This part is the middle stage of a three-stage air ejector. It adds air from the vacuum chamber while flow is high, and must close to the chamber as the vacuum deepens. A rubber sleeve does the closing: 16 mm outside, 1 mm thick, 19 mm long. At mid-length it has a peg with a 3 mm neck and a 3.8 mm head. Its two wings curl inward, 90 degrees round from the peg.

From this stage's inlet face, the previous stage brings a 17.16 mm spigot, M17 x 1 to 8.5 mm, and a nose that tapers from 8 to 5.6 mm and ends at 31 mm with a 4 mm stream. The diffuser's face is at 34 mm, with a 17.2 mm pilot 3 mm deep, M17 x 1 to 10 mm, and a 12 mm mouth starting 30.5 mm inside.

The stage slides in through a 20 mm bore and works where that bore is open to the chamber all round. Two per gripper, 1,000 a year.

The sleeve decides the length of the skirt. It starts where the thread ends, at 10 mm, and the 16 mm bore runs on to 29.5 mm, which leaves 0.5 mm of end room.

Four 7 mm ports, at 15.25 and 23.75 mm on opposite sides, lie under the wings. Higher pressure outside pushes the wings in; when the pressure inside is higher, they close on the bore. A 3 mm hole midway between the ports takes the peg. Its 4.2 mm countersink keeps the head below the 19.5 mm outside, so it doesn't drag in the ejector's bore.

The incoming nose ends at the start of a 10 mm mouth, which narrows at 60 degrees to a 6 mm tube. That is wider than the 4 mm stream because it carries the added air too. The outlet nose tapers from 9 to 7.6 mm and ends just short of the diffuser's mouth.

I turn it from 6061-T6 bar in two chuckings and cross drill the ports, so only the sleeve needs a mould of our own.

The part in FreeCAD (millimetres):

```python
"""Second stage."""

import math
import FreeCAD as App
import Part
from FreeCAD import Vector

M17_D, M17_DRILL = 17, 16
DRILL_POINT = 118
BORE_D = 20
CARTRIDGE_D, EDGE = 19.5, 0.3
PILOT_D, PILOT_L, PILOT_PLAY, JOINT_TAP = 17.2, 3, 0.04, 10
SPIGOT_L, JOINT_L, RELIEF_W, RELIEF_LESS = 2.5, 8.5, 1.5, 1.4
SKIRT_D, SKIRT_STOCK, MOUTH_ANGLE, PORT_D = M17_DRILL, 0.5, 60, 7
FLAP_L = 19
PORT_PITCH = 8.5
PEG_D = 3
PEG_SINK = 4.2
FLAP_MID = JOINT_TAP + FLAP_L / 2
FLAP_PORTS, FLAP_SKIRT = [FLAP_MID + i * PORT_PITCH / 2 for i in (-1, 1)], JOINT_TAP + FLAP_L + 0.5
LENGTH, MOUTH, THROAT, NOSE, ROOT, TIP = 34, 10, 6, 30, 9, 7.6


def point(d, angle=DRILL_POINT):
    """Height of the cone that a drill leaves."""
    return d / 2 / math.tan(math.radians(angle / 2))


def body_outline():
    """A nozzle's outside from its inlet end to its shoulder."""
    return [(CARTRIDGE_D - 2 * EDGE, 0), (CARTRIDGE_D, EDGE), (CARTRIDGE_D, LENGTH - EDGE), (CARTRIDGE_D - 2 * EDGE, LENGTH)]


def thread_outline(d, start, end):
    """A male thread from its relief at start to its bevelled end."""
    root = d - RELIEF_LESS
    return [(root, start), (root, start + RELIEF_W), (d, start + RELIEF_W), (d, end - RELIEF_LESS / 2), (root, end)]


def nose_outline():
    """The spigot that centres the next piece, the thread that holds it, and the nose that reaches into it."""
    spigot, start = PILOT_D - PILOT_PLAY, LENGTH
    joint = [(spigot, start), (spigot, start + SPIGOT_L), *thread_outline(M17_D, start + SPIGOT_L, start + JOINT_L)]
    return joint + [(ROOT, start + JOINT_L), (TIP, start + NOSE)]


def socket_outline(depth):
    """The female half of a joint, from its floor out to its chamfered mouth."""
    return [(SKIRT_D - SKIRT_STOCK, depth), (SKIRT_D, depth), (SKIRT_D, JOINT_TAP), (M17_D, JOINT_TAP),
            (M17_D, PILOT_L), (PILOT_D, PILOT_L), (PILOT_D, EDGE), (PILOT_D + 2 * EDGE, 0)]


mouth_start = FLAP_SKIRT + point(SKIRT_D - SKIRT_STOCK - MOUTH)
# Where the converging mouth of a stage would close.
mouth_apex = mouth_start + point(MOUTH, MOUTH_ANGLE)

end = LENGTH + NOSE
inside = [(THROAT, end), (THROAT, mouth_apex - point(THROAT, MOUTH_ANGLE)), (MOUTH, mouth_start), *socket_outline(FLAP_SKIRT)]
points = [Vector(d / 2, 0, z) for d, z in body_outline() + nose_outline() + inside]
profile = Part.Face(Part.makePolygon(points + points[:1]))
nozzle = profile.revolve(Vector(0, 0, 0), Vector(0, 0, 1), 360)

for z in FLAP_PORTS:
    nozzle = nozzle.cut(Part.makeCylinder(PORT_D / 2, BORE_D, Vector(0, -BORE_D / 2, z), Vector(0, 1, 0)))

peg_at, inward = Vector(CARTRIDGE_D / 2, 0, FLAP_MID), Vector(-1, 0, 0)
peg_hole = Part.makeCylinder(PEG_D / 2, PEG_D, peg_at, inward)
peg_sink = Part.makeCone(PEG_SINK / 2, 0, point(PEG_SINK, 90), peg_at, inward)
nozzle = nozzle.cut(peg_hole.fuse(peg_sink))

result = nozzle
Part.show(result)
```
